A 28 mm polyurethane-sheathed cable runs over a bow of rollers between two steel cheeks, 190 mm apart. When it wanders sideways it climbs against a cheek's edge, which is a bare cut edge of 6 mm plate. The edge needs a smooth border that cannot cut the sheath.

- The edge follows an arc of 245 mm radius over 92°, then runs on smoothly into one of 55 mm radius over 120°.
- A reel disc turns 5 mm outside each cheek's outer face. Nothing may stand out on that side.
- Between the borders, at least 175 mm must stay free for the cable.
- The cable pulls with up to 0.6 kN.
- Two for each cart, 12 a year.

Round bar gives the cable a smooth surface from any side and needs no machining. A 10 mm S235 bar is bent to the cheek's outline and welded along its edge.

The bar is thicker than the 6 mm cheek, so it covers the whole cut edge. It is set flush with the cheek's outer face, which keeps the 5 mm gap to the reel disc. The other 4 mm stand inward, on the cable's side, and leave 182 mm between the two borders.

Its centreline lies 5 mm outside the edge, on radii of 250 and 60 mm. The tighter bend is six bar diameters, easy for a hand bender. The developed length is 250 mm × 92° plus 60 mm × 120°, about 527 mm.

Both arcs lie in one plane, so the same bent piece fits either cheek.

The part in FreeCAD (millimetres):

```python
"""Cheek rim."""

import math

import FreeCAD as App
import Part
from FreeCAD import Vector

BOW_R = 215
BOW_START = 20
BOW_RISE = 30
BOW_NOSE = 140
BOW_END = -72
ROD_D = 10
ROLLER_D = 50


def polar(radius, degrees):
    return radius * math.cos(math.radians(degrees)), radius * math.sin(math.radians(degrees))


ROLLER_PLACE = Vector(*polar(BOW_R - ROLLER_D / 2, BOW_START), 0)
CHEEK_R, NOSE_R = BOW_R + BOW_RISE, ROLLER_D / 2 + BOW_RISE


def bent_bar(centre, radius, start, end):
    """Round bar bent about a centre, from one angle to another."""
    circle = Part.makeCircle(ROD_D / 2, Vector(radius, 0, 0), Vector(0, 1, 0))
    profile = Part.Face(Part.Wire(circle))
    profile.rotate(Vector(0, 0, 0), Vector(0, 0, 1), start)
    profile.translate(centre)
    return profile.revolve(centre, Vector(0, 0, 1), end - start)


def make_cheek_rim():
    """Round bar welded along a cheek's edge, so that the cable meets no cut edge."""
    # round the bow, then round its first roller
    bow = bent_bar(Vector(0, 0, 0), CHEEK_R + ROD_D / 2, BOW_END, BOW_START)
    nose = bent_bar(ROLLER_PLACE, NOSE_R + ROD_D / 2, BOW_START, BOW_NOSE)
    return bow.fuse(nose).removeSplitter()


result = make_cheek_rim()
Part.show(result)
```
